- Fixed to a hoist's brake shaft, it limits how far the brake nut can be turned open, and carries the sprung ball that keeps it open.
- Datum: a shoulder on the shaft. From there a hexagon, 13.5 mm across flats and turned down to 15.3 mm over its corners, runs forward 20 mm; a spring holder closes the space at 17.8 mm.
- The nut has eight thread starts, so it can begin at any of eight angles. The cam must be settable to give about 30° of opening.
- Nut, when open: its front stands 7.8 mm past the datum. Its pocket is 8.5 mm deep, has room for a 28 mm round, reaches 25 mm from the axis, and has a stop wall parallel to the radius at 30°, 7 mm outside it.
- Ball plunger: M8 × 16 mm, pointing at the nut, 17.5 mm from the axis.
- A spring coil surrounds the cam, 49 mm inside at its tightest.
- Turned by hand only; outdoors; 6,000 a year.

The cam must key to the shaft, stop the nut and hold an M8 plunger. All of that fits one outline with a hexagon hole, unchanged through the thickness, so it is pressed and sintered. The plunger's threaded hole is drilled and tapped afterwards.

A 26 mm round surrounds the hexagon. From it an arm 14 mm wide reaches 24 mm out. Its flat side lies 7 mm from the centreline, so it meets the pocket's wall along a face, over 7.8 mm of height. The arm leaves 3 mm of metal on each side of the 8 mm hole, and its rounded corners stay inside the spring.

The thickness is 17.5 mm. That takes in nearly all of the 16 mm plunger, and leaves 0.3 mm of play under the spring holder.

The hexagon can be refitted every 60° and the nut started every 45°. Together they set the stop in steps of 15°.

The part in FreeCAD (millimetres):

```python
"""Stop cam."""

import math

import FreeCAD as App
import Part
from FreeCAD import Vector

CAM_T = 17.5
CAM_R = 13
CAM_REACH = 24
CAM_W = 14
KEY_FLATS = 13.5
BALL_M = 8
BALL_AT = 17.5


def upright_edges(shape):
    return [e for e in shape.Edges if abs(e.CenterOfMass.z - CAM_T / 2) < 1e-3]


def hex_hole(flats, corner=0.8):
    r = flats / 2 / math.cos(math.radians(30))
    angles = [math.radians(30 + 60 * i) for i in range(6)]
    points = [Vector(r * math.cos(a), r * math.sin(a), 0) for a in angles]
    hexagon = Part.Face(Part.makePolygon(points + points[:1]))
    hole = hexagon.extrude(Vector(0, 0, CAM_T))
    return hole.makeFillet(corner, upright_edges(hole))


def key_hole():
    return hex_hole(KEY_FLATS + 0.2)


def cam_body():
    arm = Part.makeBox(CAM_REACH, CAM_W, CAM_T, Vector(0, -CAM_W / 2, 0))
    arm = arm.makeFillet(4, [e for e in upright_edges(arm) if e.CenterOfMass.x > CAM_R])
    body = arm.fuse(Part.makeCylinder(CAM_R, CAM_T)).removeSplitter()
    return body.makeFillet(2, [e for e in upright_edges(body) if 0 < e.CenterOfMass.x < CAM_R])


cam = cam_body().cut(key_hole())
cam = cam.cut(Part.makeCylinder(BALL_M / 2, CAM_T + 2, Vector(BALL_AT, 0, -1)))

result = cam
Part.show(result)
```
